Datum: servo base, plan centre, x toward lead.

- Closes a car servo's gear room, holds its shafts' upper ends and mounts it.
- Body below: 40.5 x 21, seam at z 22.6. Gear deck, 38.6 x 19.1, to z 23.4, with 2 mm dowels at (3.4, ±8.2), 2.2 high.
- Gear pins, 2 mm: x -0.65 to z 35.4, x -9.2 to z 35. Gears need a thrust face at z 33.8.
- Output bearing 6 x 12 x 3 at x 9.75, from z 33.8; 245 N radial. Above it an O-ring, 6 x 0.6, on a 6 mm shaft.
- Gears: radius 8.3 at the output to z 31.2; 6.93 at the pins, to z 33.6 and 26.3.
- Horn turns from z 38.4.
- Four 2 mm thread-forming screws from below at (±17.5, ±7.75), tips at z 29.4.
- Mounting: 4.5 seats on 48 x 10, resting at z 27.3.
- Grit; 20,000 a year.

Seats, sockets, screw bosses and mounting ears all fit in one moulding, and at this volume the mould pays. Glass-filled PBT is stiff and takes thread-forming screws. The mould parts at the ears' underside.

One core block forms the bearing seat, pin sockets and dowel holes, so they stay true to each other. The seat is 11.97, a press fit for the outer ring; 245 N over 12 x 3 mm is only 7 MPa. Its shoulder touches the outer ring alone. A 7 mm groove above it squeezes the O-ring.

The dowel holes are hexagons, 1.94 across flats, whose flats give and take up moulding scatter. Pin bosses hang from the roof to z 33.8 as thrust faces. Screw pilots are 1.7.

Below the gear roof, walls are 1.2 at the ends and 1.6 along the sides. The ears span 54 and are 2.7 thick, and their seats open to the ends through 3.3 mouths.

The model, in CadQuery:

```python
"""Top case."""

from math import cos, radians, tan
import cadquery as cq

LENGTH, WIDTH, HEIGHT, CORNER_R = 40.5, 21, 38, 2
UPPER_SEAM = 22.6
SEAM_BREAK = 0.2
WALL, SIDE_WALL, DRAFT, ROOT_R = 1.2, 1.6, 0.6, 0.3  # the long sides are thicker and bear down on the deck's rim with a ledge
REBATE_WALL = 0.8
REBATE_R = 1.6
DOWEL_D = 2
DOWEL_BOSS_R = 1.8
DOWEL_AT = (3.4, 8.2)
DOWEL_FLATS = 1.94  # their holes are hexagons, whose flats give, so that moulding scatter leaves no play
LEAD_IN = 0.3
SCREW_PITCH = (35, 15.5)  # four case screws from below
SCREW_CLEAR = 2.2
SCREW_PILOT = 1.7
SCREW_BOSS_R = 2.2
EAR_SPAN, EAR_Z, EAR_TOP, EAR_R = 54, 27.3, 30, 1.5
MOUNT_PITCH, MOUNT_D, MOUNT_MOUTH = (48, 10), 4.5, 3.3  # standard servo bay, 48 x 10
LEDGE_Z, PLATEAU_Z, SHOULDER_Z, ROOF_Z = 30.6, 31.5, 32.6, 36.4
PLATEAU, STEP_R, EDGE_R = (39.7, 20.1), 0.6, 0.25
ROOF_WIDTH, SHOULDER_X, SLOPE_FOOT, SLOPE_TOP = 18.7, -19.2, -15, -12.6
RIB_W, WEDGE_RIB_Z, LEVEL_RIB_Z = 1.2, 32.2, 31.1
DRUM_R = 9.9
TERRACES, TERRACE_RISE, CHANNEL_W = (12.8, 11.2, DRUM_R, 8.4), 0.15, 5  # radii round the output, outermost first
COLLAR_R, COLLAR_Z, BOSS_R = 7.2, 37.5, 6.5
SEAL_D = 7
SEAL_DEPTH = 0.7
SHAFT_HOLE = 6.3
FAST_STAGE = (0.3, 12, 45, 0.4, 20)  # module, pinion teeth, wheel teeth, profile shift, pressure angle; the first three space the two pins
LAST_STAGE = (0.4, 12, 40, 0.25, 25)  # likewise; these space the output shaft and the nearer pin
OUTPUT_X = LENGTH / 2 - 10.5
CENTRE_X = OUTPUT_X - LAST_STAGE[0] * (LAST_STAGE[1] + LAST_STAGE[2]) / 2
MOTOR_X = CENTRE_X - FAST_STAGE[0] * (FAST_STAGE[1] + FAST_STAGE[2]) / 2
PIN_D, PIN_BOSS_D = 2, 4.2  # the pins are a push fit in moulded sockets of their own size
CENTRE_PIN_Z, CENTRE_PIN_L, END_PIN_Z, END_PIN_L, SOCKET_Z = 21.6, 13.8, 25.2, 9.8, 33.8
END_FLOAT = 0.2  # of each pin, each pin's gears and the output shaft
TURNED_BREAK = 0.15
DECK_RIM_Z = 23.4
UPPER_BEARING = (6, 12, 3)
TIGHT_IN_PLASTIC = 0.03
SEAT_WALL, SEAT_LAND, SEAT_RELIEF = 1.2, 0.7, 0.2  # a seat's shoulder touches the outer ring only
UPPER_BEARING_Z = 33.8
PINS = ((CENTRE_X, CENTRE_PIN_Z, CENTRE_PIN_L), (MOTOR_X, END_PIN_Z, END_PIN_L))
SCREW_PLACES = [(sx * SCREW_PITCH[0] / 2, sy * SCREW_PITCH[1] / 2) for sx in (1, -1) for sy in (1, -1)]
DOWEL_PLACES = [(DOWEL_AT[0], s * DOWEL_AT[1]) for s in (1, -1)]
INNER_END = LENGTH / 2 - WALL


def level(z):
    return cq.Workplane("XY", origin=(0, 0, z))


def rounded(length, width, radius):
    return cq.Sketch().rect(length, width).vertices().fillet(radius)


def outline(inset=0.0, radius=CORNER_R):
    """The plan of the case, set in by inset."""
    return rounded(LENGTH - 2 * inset, WIDTH - 2 * inset, radius)


def across(width, points):
    """A profile in X and Z, as a solid of the given width about the middle of the case."""
    return cq.Workplane("XZ", origin=(0, width / 2, 0)).polyline(points).close().extrude(width)


def cylinder(x, z, radius, height):
    """An upright cylinder on the centre line of the case."""
    return level(z).moveTo(x, 0).circle(radius).extrude(height)


def top_case_skin():
    """The outside of the top case, as one solid."""
    lean = tan(radians(DRAFT))
    ear_h = EAR_TOP - EAR_Z
    # Skirt and ears, drafted both ways from the ears' underside
    skin = level(EAR_Z).placeSketch(outline()).extrude(UPPER_SEAM - EAR_Z, taper=DRAFT)
    skin = skin.union(level(EAR_Z).placeSketch(rounded(EAR_SPAN, WIDTH, EAR_R)).extrude(ear_h, taper=DRAFT))
    skin = skin.cut(level(EAR_Z).rarray(*MOUNT_PITCH, 2, 2).circle(MOUNT_D / 2).extrude(ear_h))
    skin = skin.cut(
        level(EAR_Z).rarray(EAR_SPAN, MOUNT_PITCH[1], 2, 2).rect(EAR_SPAN - MOUNT_PITCH[0], MOUNT_MOUTH).extrude(ear_h)
    )
    skin = (
        skin.edges()
        .filter(
            lambda e: abs(e.Center().x) > EAR_SPAN / 2 - EDGE_R
            and abs(e.Center().y) < WIDTH / 2 - EAR_R - EDGE_R
            and EAR_Z + 1 < e.Center().z < EAR_TOP - 1
        )
        .fillet(EDGE_R)
    )
    # Ledge and plateau
    ledge = rounded(LENGTH + 2 * EDGE_R, WIDTH - 2 * lean * ear_h, STEP_R)
    skin = skin.union(level(EAR_TOP).placeSketch(ledge).extrude(LEDGE_Z - EAR_TOP, taper=DRAFT))
    skin = skin.faces(">Z").edges().fillet(EDGE_R)
    skin = skin.union(level(LEDGE_Z).placeSketch(rounded(*PLATEAU, STEP_R)).extrude(PLATEAU_Z - LEDGE_Z, taper=DRAFT))
    skin = skin.faces(">Z").edges().fillet(EDGE_R)
    # Gear roof with its shoulder, slope and terraces
    roof = across(WIDTH, [
        (SHOULDER_X, PLATEAU_Z),
        (OUTPUT_X, PLATEAU_Z),
        (OUTPUT_X, ROOF_Z),
        (SLOPE_TOP, ROOF_Z),
        (SLOPE_FOOT, SHOULDER_Z),
        (SHOULDER_X + lean, SHOULDER_Z),
    ])
    for k, radius in enumerate(TERRACES[:2], 1):
        roof = roof.union(
            level(ROOF_Z)
            .moveTo(OUTPUT_X, radius)
            .threePointArc((OUTPUT_X - radius, 0), (OUTPUT_X, -radius))
            .close()
            .extrude(k * TERRACE_RISE)
        )
    roof = roof.intersect(level(PLATEAU_Z).rect(2 * LENGTH, ROOF_WIDTH).extrude(HEIGHT - PLATEAU_Z, taper=DRAFT))
    roof = (
        roof.edges()
        .filter(lambda e: e.Center().x < SLOPE_TOP and abs(e.Center().y) > 1 and e.Center().z > SHOULDER_Z + 1)
        .chamfer(EDGE_R)
    )
    skin = skin.union(roof)
    # Drum and boss round the output
    drum_z = ROOF_Z + 3 * TERRACE_RISE
    skin = skin.union(
        level(PLATEAU_Z - EDGE_R).moveTo(OUTPUT_X, 0).circle(DRUM_R).extrude(drum_z - PLATEAU_Z + EDGE_R, taper=DRAFT)
    )
    skin = skin.union(cylinder(OUTPUT_X, drum_z, TERRACES[3], TERRACE_RISE))
    channel_l = TERRACES[0] + 1
    skin = skin.cut(level(ROOF_Z).moveTo(OUTPUT_X - channel_l / 2, 0).rect(channel_l, CHANNEL_W).extrude(HEIGHT - ROOF_Z))
    for radius, top in ((COLLAR_R, COLLAR_Z), (BOSS_R, HEIGHT)):
        skin = skin.union(cylinder(OUTPUT_X, ROOF_Z, radius, top - ROOF_Z))
        skin = skin.faces(">Z").edges().fillet(EDGE_R)
    # A wedge rib on one ear, a level rib on the other
    tip = EAR_SPAN / 2 - EDGE_R
    skin = skin.union(across(RIB_W, [
        (-tip, EAR_TOP),
        (SHOULDER_X + EDGE_R, EAR_TOP),
        (SHOULDER_X + EDGE_R, WEDGE_RIB_Z),
        (-tip, EAR_TOP + EDGE_R),
    ]))
    return skin.union(
        cq.Workplane("YZ", origin=(INNER_END, 0, LEVEL_RIB_Z - RIB_W))
        .placeSketch(rounded(RIB_W, 2 * RIB_W, RIB_W / 3))
        .extrude(tip - INNER_END)
    )


def bearing_seat(size):
    """The room of a bearing's outer ring from z = 0 up, with its lead-in and the relief behind its shoulder."""
    _, outside, width = size
    seat_r, land_r = (outside - TIGHT_IN_PLASTIC) / 2, outside / 2 - SEAT_LAND
    return (
        cq.Workplane("XZ")
        .polyline([
            (0, 0),
            (seat_r + LEAD_IN / 2, 0),
            (seat_r, LEAD_IN),
            (seat_r, width),
            (land_r, width),
            (land_r, width + SEAT_RELIEF),
            (0, width + SEAT_RELIEF),
        ])
        .close()
        .revolve(360, (0, 0), (0, 1))
    )


ceiling, seat, seat_top = ROOF_Z - WALL, bearing_seat(UPPER_BEARING), UPPER_BEARING_Z + UPPER_BEARING[2]
hollow_h = PLATEAU_Z - WALL - DECK_RIM_Z

# The room inside the end and side walls, less the four screw bosses, which run into the corners
hollow = level(DECK_RIM_Z).rect(LENGTH - 2 * WALL, WIDTH - 2 * SIDE_WALL).extrude(hollow_h, taper=DRAFT)
screw_boss = (
    level(DECK_RIM_Z)
    .placeSketch(rounded(4 * SCREW_BOSS_R, 4 * SCREW_BOSS_R, SCREW_BOSS_R))
    .extrude(hollow_h, taper=-DRAFT)
)
for sx in (1, -1):
    for sy in (1, -1):
        hollow = hollow.cut(
            screw_boss.translate((sx * (SCREW_PITCH[0] / 2 + SCREW_BOSS_R), sy * (SCREW_PITCH[1] / 2 + SCREW_BOSS_R), 0))
        )
hollow = hollow.faces(">Z").edges().fillet(ROOT_R)

gear_room = (
    across(WIDTH, [
        (SLOPE_FOOT, EAR_Z),
        (OUTPUT_X, EAR_Z),
        (OUTPUT_X, ceiling),
        (SLOPE_TOP + WALL / 2, ceiling),
        (SLOPE_FOOT + WALL / 2, SHOULDER_Z - WALL),
    ])
    .intersect(level(EAR_Z).rect(2 * LENGTH, ROOF_WIDTH - 2 * WALL).extrude(ceiling - EAR_Z, taper=DRAFT))
    .union(level(EAR_Z).moveTo(OUTPUT_X, 0).circle(DRUM_R - WALL).extrude(ceiling - EAR_Z, taper=DRAFT))
    .faces(">Z")
    .edges()
    .fillet(ROOT_R)
)

top = top_case_skin().faces("<Z").edges().chamfer(SEAM_BREAK / 2)

# Rebate for the deck, the hollow, and the bosses that take the deck's dowels
top = top.cut(level(UPPER_SEAM).placeSketch(outline(REBATE_WALL, REBATE_R)).extrude(DECK_RIM_Z - UPPER_SEAM))
dowel_bosses = level(DECK_RIM_Z).pushPoints(DOWEL_PLACES).circle(DOWEL_BOSS_R).extrude(ceiling - DECK_RIM_Z, taper=-DRAFT)
top = top.cut(hollow.union(gear_room).cut(dowel_bosses))
top = top.cut(
    level(DECK_RIM_Z)
    .pushPoints(DOWEL_PLACES)
    .polygon(6, DOWEL_FLATS / cos(radians(30)))
    .extrude(hollow_h, taper=DRAFT / 2)
)
for x, y in DOWEL_PLACES:
    top = top.cut(
        cq.Solid.makeCone(DOWEL_D / 2 + SEAM_BREAK, DOWEL_FLATS / 2 - SEAM_BREAK, 2 * LEAD_IN, cq.Vector(x, y, DECK_RIM_Z))
    )

# Pin bosses and bearing seat hang from the roof
for x, foot, length in PINS:
    top = (
        top.union(cylinder(x, SOCKET_Z, PIN_BOSS_D / 2, ceiling - SOCKET_Z))
        .cut(cylinder(x, SOCKET_Z, PIN_D / 2, foot + length + END_FLOAT - SOCKET_Z))
        .cut(cq.Solid.makeCone(PIN_D / 2 + TURNED_BREAK, PIN_D / 2, TURNED_BREAK, cq.Vector(x, 0, SOCKET_Z)))
    )
top = top.union(cylinder(OUTPUT_X, UPPER_BEARING_Z, UPPER_BEARING[1] / 2 + SEAT_WALL, ceiling - UPPER_BEARING_Z))
top = top.cut(seat.translate((OUTPUT_X, 0, UPPER_BEARING_Z)))
for d, depth in ((SEAL_D, SEAL_DEPTH), (SHAFT_HOLE, HEIGHT - seat_top)):
    top = top.cut(cylinder(OUTPUT_X, seat_top, d / 2, depth))

# Pilot holes of the case screws
top = top.cut(level(DECK_RIM_Z).pushPoints(SCREW_PLACES).circle(SCREW_PILOT / 2).extrude(hollow_h))
for x, y in SCREW_PLACES:
    top = top.cut(cq.Solid.makeCone(SCREW_CLEAR / 2, SCREW_PILOT / 2, 2 * LEAD_IN, cq.Vector(x, y, DECK_RIM_Z)))

result = top
```
